A rotor motor and its seat at the end of an aircraft's arm need a smooth fairing in two halves; this is the outboard half, which also shows a position lamp, 18 × 5, and lets cooling air reach the motor. From the centre of the motor's mounting face (x forward, y outboard, z up) the seat fills z −7.5 to 19.5 from x −52 to −27, then z 0 to 10 on to x 14, and offers M2.5 threads in its side at y 15, x −20 and 5, z 6.5; the Ø20 arm leaves aft from x −32, z 4, rising at 7.3°. The motor's Ø46 bell spins from z −6.5 downward at up to 7,800 rpm, and the other half meets this one at y 0; 150 a year, in rain and sun.

A rounded pod from x −73 to 38 covers the seat and narrows to a neck round the arm, with a gap of about 0.4 mm under it, 1 mm beside it and 1.4 mm above it. It carries no thrust, so a 1.6 mm wall is enough. The double curve, pads and slots suit sintered PA12; a mould would not pay at 150 a year.

Two Ø7 pads reach in to the seat's side and sink the screw heads below the surface. The opening for the bell is Ø48.5, 1.25 mm clear all round, and the skirt covers the bell's side down to about z −16.

Air comes in through four 12 × 3.5 mm slots on top and half of a Ø7 hole in the nose, then passes down to the windings. Rain can enter there too, so the motor must stand wetting. The lamp's slot is on the outboard shoulder, turned slightly upward, with 0.1 mm round the lamp. The parting face stops at y 0.1, so the halves do not bind.

CAD program (FreeCAD, mm):

```python
"""Front left outer shell."""

import math

import FreeCAD as App
import Part
from FreeCAD import Vector

X, Y, Z = Vector(1, 0, 0), Vector(0, 1, 0), Vector(0, 0, 1)
WALL = 1.6  # sintered shells
ARM_Y = 212
ARM_D = 20
FRONT_DROOP = 7.3
FRONT_ARM = App.Placement(Vector(146, ARM_Y, 271), App.Rotation(Y, FRONT_DROOP))
FRONT_ARM_LENGTH = 294
CLAMP_L = 40
FRONT_MOTOR = Vector(450, ARM_Y, 232)
MOTOR_D = 46
FRONT_POD_ROWS = [(-74, 12.5, -2.5, 22.5, 2), (-65, 14, -5.5, 22.5, 2), (-51, 21.5, -15, 27, 2.3), (-28, 29, -23, 32, 2.3), (0, 31, -24, 33, 2.4),
                  (18, 27.5, -22, 28, 2.3), (30, 19, -15, 18, 2.1), (36, 10, -7, 10, 2), (38, 4, -2.5, 5.5, 2)]
FRONT_POD_SCREWS, LAMP = ((-20, 6.5), (5, 6.5)), (18, 5)
SEAT_HALF = 15
POD_VENTS, POD_VENT = [(x, 12) for x in (-14, -5, 4, 13)], (12, 3.5)  # cooling air for a front motor enters here
POD_INLET = (11, 7)  # height and diameter of the hole in a front pod's nose
CLEAR = {2: 2.4, 2.2: 2.5, 2.5: 2.9, 2.9: 3.3, 3: 3.4, 4: 4.5}


def eased(rows, at):
    """The row at a station, on curves that pass through the given rows and never overshoot them."""
    k = min(max(sum(r[0] <= at for r in rows) - 1, 0), len(rows) - 2)
    rates = [[(v - u) / (b[0] - a[0]) for u, v in zip(a, b)] for a, b in zip(rows, rows[1:])]
    slopes = [rates[0], *([2 * p * q / (p + q) if p * q > 0 else 0 for p, q in zip(a, b)] for a, b in zip(rates, rates[1:])), rates[-1]]
    h = rows[k + 1][0] - rows[k][0]
    t = (at - rows[k][0]) / h
    return [(1 + 2 * t) * (1 - t) ** 2 * a + t * (1 - t) ** 2 * h * p + t * t * (3 - 2 * t) * b + t * t * (t - 1) * h * q
            for a, b, p, q in zip(rows[k], rows[k + 1], slopes[k], slopes[k + 1])]


def pod_skin(rows, wall=0.0):
    """A pod along x through rows (x, half width, bottom, top, fullness); with wall, the room inside it."""
    steps = [0]
    for a, b in zip(rows, rows[1:]):
        steps.append(steps[-1] + math.dist(a[:2], b[:2]))
    table, wires = [(s, *row) for s, row in zip(steps, rows)], []
    for k in range(19):
        run = steps[-1] * k / 18
        before, (_, x, half, low, high, full), after = (eased(table, run + d) for d in (-1, 0, 1))
        lean = math.atan2(after[2] - before[2], after[1] - before[1])
        x, half, rise = x + wall * math.sin(lean), half - wall * math.cos(lean), (high - low) / 2 - wall * math.cos(lean)
        turns = [(math.cos(t), math.sin(t)) for t in (math.tau * (i + 0.5) / 16 for i in range(16))]
        reach = [(abs(c) ** full + abs(s) ** full) ** (-1 / full) for c, s in turns]
        points = [Vector(x, half * c * r, (low + high) / 2 + rise * s * r) for (c, s), r in zip(turns, reach)]
        curve = Part.BSplineCurve()
        curve.interpolate(Points=points, PeriodicFlag=True, Parameters=[float(i) for i in range(17)])
        wires.append(Part.Wire([curve.toShape()]))
    return Part.makeLoft(wires, True, False, False, 8)


def slot(long, wide, place):
    r = wide / 2
    c = long / 2 - r
    outline = [
        Part.LineSegment(Vector(-c, -r, 0), Vector(c, -r, 0)),
        Part.Arc(Vector(c, -r, 0), Vector(c + r, 0, 0), Vector(c, r, 0)),
        Part.LineSegment(Vector(c, r, 0), Vector(-c, r, 0)),
        Part.Arc(Vector(-c, r, 0), Vector(-c - r, 0, 0), Vector(-c, -r, 0)),
    ]
    face = Part.Face(Part.Wire([g.toShape() for g in outline]))
    return face.transformed(place.toMatrix())


def pin(at, along, d, length):
    return Part.makeCylinder(d / 2, length, at, along)


FRONT_TUBE = (App.Placement(FRONT_MOTOR * -1, App.Rotation()) * FRONT_ARM
              * App.Placement(Vector(FRONT_ARM_LENGTH - CLAMP_L / 2, 0, 0), App.Rotation(Y, -90)))  # at the tube's end, z toward the body


def lamp_place(outer):
    """On the pod's outboard shoulder, z looking out."""
    start, way = Vector(-14, 0, 4), Vector(0, 0.85, 0.5)
    inside = Part.makeLine(start, start + way * 60).common(outer)
    point = max((v.Point for v in inside.Vertexes), key=lambda p: p.y)
    skin = max(outer.Faces, key=lambda f: f.Area)
    normal = skin.normalAt(*skin.Surface.parameter(point))
    x_dir = X - normal * normal.x
    return App.Placement(point, App.Rotation(x_dir, normal.cross(x_dir), normal, "ZXY"))


def pod_half():
    """The half of a pod on its +y side, screwed to the motor seat."""
    outer, middle, inner = (pod_skin(FRONT_POD_ROWS, wall) for wall in (0.0, WALL / 2, WALL))
    half = outer.common(Part.makeBox(150, 60, 120, Vector(FRONT_POD_ROWS[0][0] + 0.6, 0.1, -60))).cut(inner)
    for x, z in FRONT_POD_SCREWS:
        half = half.fuse(pin(Vector(x, SEAT_HALF, z), Y, 7, 30).common(middle))
        half = half.cut(pin(Vector(x, SEAT_HALF, z), Y, CLEAR[2.5], 30))
        half = half.cut(pin(Vector(x, SEAT_HALF + 3, z), Y, 5.2, 30))
    half = half.cut(pin(Vector(0, 0, -6), Vector(0, 0, -1), MOTOR_D + 2.5, 40))
    half = half.cut(pin(FRONT_TUBE.Base, FRONT_TUBE.Rotation.multVec(Z), ARM_D + 0.6, 60))
    half = half.cut(pin(Vector(FRONT_POD_ROWS[-1][0], 0, POD_INLET[0]), Vector(-1, 0, 0), POD_INLET[1], 15))
    for x, y in POD_VENTS:
        place = App.Placement(Vector(x, y, 18), App.Rotation(Z, 90))
        half = half.cut(slot(*POD_VENT, place).extrude(Z * 20))
    lamp = lamp_place(outer)
    low = lamp * App.Placement(Vector(0, 0, -5), App.Rotation())
    return half.cut(slot(LAMP[0] + 0.2, LAMP[1] + 0.2, low).extrude(lamp.Rotation.multVec(Z) * 10))


result = pod_half()
Part.show(result)
```
